Holds an inductive end-of-travel switch on top of a gantry beam, where a carriage's steel flag passes it.

Datum: the face that the switch's lock nut bears on, y = 0, forward positive; the beam's top, z = 0; x = 0 at the switch.

- Switch: M12 × 1 barrel with one lock nut, reaching 27 mm forward of y = 0. It senses at up to 4 mm.
- The flag's edge passes at y = 30, centred at z = 45.
- Two M5 threads in the beam at x = ±16, y = −16.
- A moving steel band runs at y = 12, from z = 5 to 35. Nothing may touch it.
- The sensing gap must be adjustable.
- Dust and some spatter; 24 a year.

The band decides which way the foot points. I bend a 3 mm S235 strip into an L whose foot runs backward, away from the band, and whose upright ends 9 mm short of it. The switch then reaches over the band at z = 45, with 4 mm between its barrel and the band's upper edge.

The upright is 59 mm high and 50 mm wide. Its switch hole is tapped M12 × 1, three turns in the sheet, so screwing the barrel in or out sets the gap and the single nut locks it. At the nominal setting the gap is 3 mm, within the 4 mm range.

The foot has two 5.5 mm holes for the M5 screws, set far enough back for their heads to clear the bend. The part is laser-cut, tapped, bent and zinc-plated.

CAD program (CadQuery, mm):

```python
"""Sensor angle."""

import cadquery as cq

RACK_FACE = 20
RISER_TOP = 465
SADDLE_T = 20
PINION_FACE = 24
PINION_DROP = 14
MOUNT_T = 12
BEAM_H = 200
BEAM_LOW = RISER_TOP + SADDLE_T
BEAM_TOP = BEAM_LOW + BEAM_H
RACK_PAD_T = 12
CROSS_RACK_Z = BEAM_TOP + RACK_PAD_T + RACK_FACE / 2
ARM_TOP = CROSS_RACK_Z + 3 + PINION_FACE / 2 + PINION_DROP

CROSS_SENSOR_SCREWS = [(-16, -16), (16, -16)]
CROSS_SENSOR_Z = ARM_TOP - MOUNT_T / 2 - BEAM_TOP

T = 3
INSIDE_R = 1.25 * T
OUTSIDE_R = 2.25 * T
TOP = CROSS_SENSOR_Z + 14

# The section of a sheet bent to an inside radius of 1.25 t
angle = (
    cq.Workplane("YZ")
    .moveTo(-26, 0)
    .lineTo(T - OUTSIDE_R, 0)
    .tangentArcPoint((T, OUTSIDE_R), relative=False)
    .lineTo(T, TOP)
    .lineTo(0, TOP)
    .lineTo(0, T + INSIDE_R)
    .tangentArcPoint((-INSIDE_R, T), relative=False)
    .lineTo(-26, T)
    .close()
    .extrude(25, both=True)
)

screw_holes = cq.Workplane("XY").pushPoints(CROSS_SENSOR_SCREWS).circle(5.5 / 2).extrude(T)
sensor_hole = cq.Workplane("XZ", origin=(0, 0, CROSS_SENSOR_Z)).circle(12 / 2).extrude(-T)

result = angle.cut(screw_holes).cut(sensor_hole)
```
